An adapter card must also fit low-profile servers, and this bracket holds it there. It closes the slot opening and earths the card.

Positions are x up from the card's finger edge, y from the board's solder face towards the components, and z inward from the bracket's outer face.

Over the opening, the bracket's face may span y -1.27 to 17.15. Below, a chassis slit takes a tongue from y 2.84 to 13.04, root at x -7.89, tip at x -15.62. Above, the flange's underside rests at x 63.58, spans y 1.5 to 20.1 and reaches z -11.84. Its screw slot is 4.42 wide, centred at y 17.15, z -6.35, and opens towards +y.

The board's solder face is y 0 and its front edge z 1.9. Two M3 x 4 screws come through it from the component side at x 8 and 38, z 7.6. Keep everything above y -2.67. Each screw may carry 17 N along y. Indoor air, no rust; 20,000 a year.

The awkward point is the flange: it must reach y 20.1, while the strip below has to stop at y 17.15. I keep the bend within the strip's width and let the flange widen only 1.2 mm past it. The 2.95 mm overhang then stays flat and the bend has a clean end.

The piece is stamped and folded from 0.86 mm DC01 steel in a progressive die, which pays at 20,000 a year. Nickel plating after forming protects the edges and conducts to the chassis.

Lips 3 mm deep stiffen both long sides. Two tabs, 7.4 mm wide, extend from the lip under the board with their faces at y 0, so the board is clamped without bending. At 17 N the fold behind a tab, on the tab's width alone, sees 17 × 6.3 / (7.4 × 0.86² / 6) = 117 MPa, under about 140 MPa yield.

Drawn collars bring the M3 thread to 1.56 mm, or 3.1 turns. The tongue leans 5° outward to find the slit.

The model, in CadQuery:

```python
"""Low-profile bracket."""

import cadquery as cq
import math

KEY_X = 57.15
SCREW_X, SCREW_YS = 5.7, (8, 38)
THREAD_D = 3
SHEET, CORNER_R = 0.86, 0.45
BEND_R, GRAIN_R = 0.45, 0.7  # inside radii: the lips bend across the strip's grain, flange and tongue along it
FACE_TO_BOARD = 59.05 - KEY_X
BRACKET_W, BACK_EDGE = 18.42, -1.27
FRONT_EDGE = BACK_EDGE + BRACKET_W
FOOT_X, FOOT_INSET, FOOT_R, FOOT_ANGLE = -7.89, 4.11, 1.91, 5  # the tongue that enters the chassis slit
CHASSIS_SLOT, FLANGE_R = 4.42, 1
LIP_DEPTH, LIP_R = 3, 0.6
RELIEF_W, RELIEF_PAST = 1.2, 0.5  # reliefs reach past the bends
TAB_W, TAB_R, COLLAR_H = 7.4, 1.27, 0.7  # form-tapped M3 in place of PCI Express's #4-40, 3.1 turns, tightened to 0.5 Nm
TAB_HOLE_Z = FACE_TO_BOARD + SCREW_X
TAB_DEPTH = TAB_HOLE_Z + TAB_W / 2
LOW_TOP, LOW_L, LOW_FLANGE = 63.58, 79.2, (1.5, 20.1)  # low profile
LOW_DEPTH, LOW_SLOT_Z = 11.84, 6.35
LOW_BACK_LIP, LOW_FRONT_LIP = (0, 61.5), (1.5, 58)
BACK_FOLD, FRONT_FOLD = BEND_R, FRONT_EDGE - SHEET - BEND_R  # where the lips' bends begin


class Flap:
    """A bent edge: the way out of the web, where its bend begins, its angle and inside radius, and corners (along, past the bend, radius)."""

    def __init__(self, way, at, angle, bend_r, corners):
        self.way, self.at, self.angle, self.bend_r, self.corners = way, at, angle, bend_r, corners

    def point(self, along, out):
        x, y = self.way
        return (self.at + x * out, along) if x else (along, self.at + y * out)

    @property
    def root(self):
        return [self.point(self.corners[end][0], 0) for end in (0, -1)]


def foot(tip):
    """The tongue and its shoulders, from the front edge round to the back edge."""
    front, back, knee = FRONT_EDGE - FOOT_INSET, BACK_EDGE + FOOT_INSET, FOOT_X - CORNER_R
    reach = knee - tip - math.radians(FOOT_ANGLE) * (GRAIN_R + SHEET / 2)
    tongue = Flap((-1, 0), knee, -FOOT_ANGLE, GRAIN_R, [(front, 0, 0), (front, reach, FOOT_R), (back, reach, FOOT_R), (back, 0, 0)])
    return [(FOOT_X + FOOT_INSET, FRONT_EDGE, CORNER_R), (FOOT_X, front, CORNER_R), tongue,
            (FOOT_X, back, CORNER_R), (FOOT_X + FOOT_INSET, BACK_EDGE, CORNER_R)]


def relief(x, way, front):
    """The notch beside a lip's end at x, from the lip outward."""
    edge, floor = (FRONT_EDGE, FRONT_FOLD - RELIEF_PAST) if front else (BACK_EDGE, BACK_FOLD + RELIEF_PAST)
    return [(x, floor, CORNER_R), (x + way * RELIEF_W, floor, CORNER_R), (x + way * RELIEF_W, edge, CORNER_R)]


def front_lip(start, end):
    out = LIP_DEPTH - SHEET - BEND_R
    return Flap((0, 1), FRONT_FOLD, 90, BEND_R, [(end, 0, 0), (end, out, LIP_R), (start, out, LIP_R), (start, 0, 0)])


def back_lip(start, end):
    """The lip under the board, with a tab for each screw."""
    out, tab = LIP_DEPTH - SHEET - BEND_R, TAB_DEPTH - SHEET - BEND_R
    corners = [(start, 0, 0), (start, out, LIP_R)]
    for x in SCREW_YS:
        left, right = x - TAB_W / 2, x + TAB_W / 2
        corners += [(left, out, LIP_R), (left, tab, TAB_R), (right, tab, TAB_R), (right, out, LIP_R)]
    return Flap((0, -1), BACK_FOLD, 90, BEND_R, corners + [(end, out, LIP_R), (end, 0, 0)])


def chassis_slot(mouth, centre, z):
    """The flange's screw slot, from its side next to the web."""
    r, out = CHASSIS_SLOT / 2, z - GRAIN_R
    floor = centre - r
    return [(mouth, out - r, FLANGE_R), (floor, out - r, r - 0.01), (floor, out + r, r - 0.01), (mouth, out + r, CORNER_R)]


def low_outline():
    (back, front), out = LOW_FLANGE, LOW_DEPTH - GRAIN_R
    flange = Flap((1, 0), LOW_TOP - GRAIN_R, -90, GRAIN_R, [
        (back, 0, 0), (back, out, FLANGE_R), (front, out, FLANGE_R), *chassis_slot(front, FRONT_EDGE, LOW_SLOT_Z)[::-1],
        (front, RELIEF_W, CORNER_R), (FRONT_EDGE, RELIEF_W, CORNER_R), (FRONT_EDGE, 0, 0)])
    return [*foot(LOW_TOP - LOW_L),
            *relief(LOW_BACK_LIP[0], -1, False)[::-1], back_lip(*LOW_BACK_LIP), (LOW_BACK_LIP[1], back, CORNER_R), flange,
            *relief(LOW_FRONT_LIP[1], 1, True)[::-1], front_lip(*LOW_FRONT_LIP), *relief(LOW_FRONT_LIP[0], -1, True)]


def rounded(corners):
    """A sketch through corners (x, y, radius)."""
    points = [corner[:2] for corner in corners]
    sketch = cq.Sketch().polygon(points + points[:1])
    for x, y, radius in corners:
        if radius:
            sketch = sketch.reset().vertices(cq.selectors.NearestToPointSelector((x, y, 0))).fillet(radius)
    return sketch.reset()


outline = low_outline()

web = [corner for item in outline for corner in ([(*p, 0) for p in item.root] if isinstance(item, Flap) else [item])]
bracket = cq.Workplane("XY").placeSketch(rounded(web)).extrude(SHEET)

for flap in (item for item in outline if isinstance(item, Flap)):
    sense = 1 if flap.angle > 0 else -1
    way_x, way_y = flap.way
    (x0, y0), (x1, y1) = flap.root
    pivot = sense * (SHEET / 2 + flap.bend_r)  # height of the bend's axis above mid-sheet
    axis_start = cq.Vector(x0, y0, SHEET / 2 + pivot)
    axis_dir = cq.Vector(sense * way_y, -sense * way_x, 0)

    section = cq.Plane(
        origin=((x0 + x1) / 2, (y0 + y1) / 2, SHEET / 2),
        xDir=axis_dir,
        normal=(-sense * way_x, -sense * way_y, 0),
    )
    bend = (
        cq.Workplane(section)
        .rect(abs(x1 - x0) + abs(y1 - y0), SHEET)
        .revolve(abs(flap.angle), (0, pivot), (1, pivot))
    )
    leaf = (
        cq.Workplane("XY")
        .placeSketch(rounded([(*flap.point(along, out), radius) for along, out, radius in flap.corners]))
        .extrude(SHEET)
        .rotate(axis_start, axis_start + axis_dir, abs(flap.angle))
    )
    bracket = bracket.union(bend).union(leaf)

# Drawn and tapped collars behind the tabs
screws = [(x, TAB_HOLE_Z) for x in SCREW_YS]
collars = cq.Workplane("XZ").pushPoints(screws).circle((THREAD_D + SHEET) / 2).extrude(SHEET + COLLAR_H)
threads = cq.Workplane("XZ").pushPoints(screws).circle(THREAD_D / 2).extrude(SHEET + COLLAR_H)

result = bracket.union(collars).cut(threads)
```
